A ring lamp screws onto a vertical 1/4-20 UNC steel stud and would stop facing wherever the thread happens to tighten. This part runs on the same stud below the lamp. The user turns it up by hand against the lamp to lock the facing direction.

From the centre of the ball at the stud's foot, the thread runs from 13.5 to 27 mm. The lamp needs the top 5.5 mm. The lamp's underside is a plastic block 28 mm wide and 25 deep, with a brass thread insert flush in its middle. The ball's housing, 26 mm across, swings past underneath at tilts up to 40°, and up to 90° on the one side where a slot lets the stud lie down. A screw head on that side reaches 13.6 mm from the ball's centre; stay above that and it all clears.

Expect about 0.5 N·m from fingers, many times over, indoors. 200,000 are needed each year.

Fingers want a large rim and the thread wants metal, so this is an ABS disc moulded round a bought brass 1/4-20 insert.

The disc is 26.5 mm across, close to the lamp's block, and 7 mm thick. That fits in the 8 mm the stud leaves, and the underside, at 14.5 mm, passes the housing's screw head with 0.9 mm to spare. The insert is as long as the disc is thick, so brass meets the lamp's brass when the two are jammed, and the plastic carries only the torque.

A solid disc would sink as it cools. I hollow it from the top, 5 mm deep, and leave a 2 mm rim, a 2 mm floor, 2.5 mm of plastic round the insert and eight ribs of 1.2 mm. The ribs take the finger torque from rim to insert. The hollows face the lamp, which covers nearly all of them. The lower edge has a 0.5 mm chamfer.

The part in OpenSCAD (millimetres):

```openscad
// Jam disc, from the middle of its underside, 14.5 mm above the ball's centre when jammed; the lamp is toward +z.

$fn = 96;

INSERT_D = 8.08;
INSERT_LEN = 7;
DISC_D = 26.5;
DISC_RIBS = 8;

CHAMFER = 0.5;
RIB_W = 1.2;
FLOOR_Z = 2;
TAPER = 1;
eps = 0.01;

// A solid about z from corners [r, z].
module turned(corners) {
    rotate_extrude() polygon(corners);
}

module insert() { // its knurls, 8.5 across, lie in the melted plastic and are not drawn
    r = INSERT_D / 2;
    turned([
        [0, -eps], [r, -eps], [r, 3.1], [r - 0.3, 3.1],
        [r - 0.3, 3.9], [r, 3.9], [r, INSERT_LEN + eps], [0, INSERT_LEN + eps]
    ]);
}

module disc() {
    r = DISC_D / 2 - 0.1;
    lean = atan(0.1 / INSERT_LEN);
    turned([
        [0, 0], [r - CHAMFER, 0],
        [r + CHAMFER * sin(lean), CHAMFER * cos(lean)],
        [DISC_D / 2, INSERT_LEN], [0, INSERT_LEN]
    ]);
}

// How far the pocket walls have moved inward at height z.
function draft(z) = (INSERT_LEN - z) * tan(TAPER);

module rib() {
    bottom = FLOOR_Z - 1;
    top = INSERT_LEN + 1;
    wb = RIB_W / 2 + draft(bottom);
    wt = RIB_W / 2 + draft(top);
    translate([DISC_D / 3, 0, 0])
        rotate([90, 0, 90])
            linear_extrude(height = DISC_D / 3, center = true)
                polygon([[-wb, bottom], [wb, bottom], [wt, top], [-wt, top]]);
}

module pockets() {
    inner = INSERT_D / 2 + 2.5;
    outer = DISC_D / 2 - 2;
    top = INSERT_LEN + eps;
    difference() {
        turned([
            [inner + draft(FLOOR_Z), FLOOR_Z], [outer - draft(FLOOR_Z), FLOOR_Z],
            [outer - draft(top), top], [inner + draft(top), top]
        ]);
        for (i = [0 : DISC_RIBS - 1])
            rotate([0, 0, i * 360 / DISC_RIBS]) rib();
    }
}

difference() {
    disc();
    // ribbed top
    pockets();
    insert();
}
```
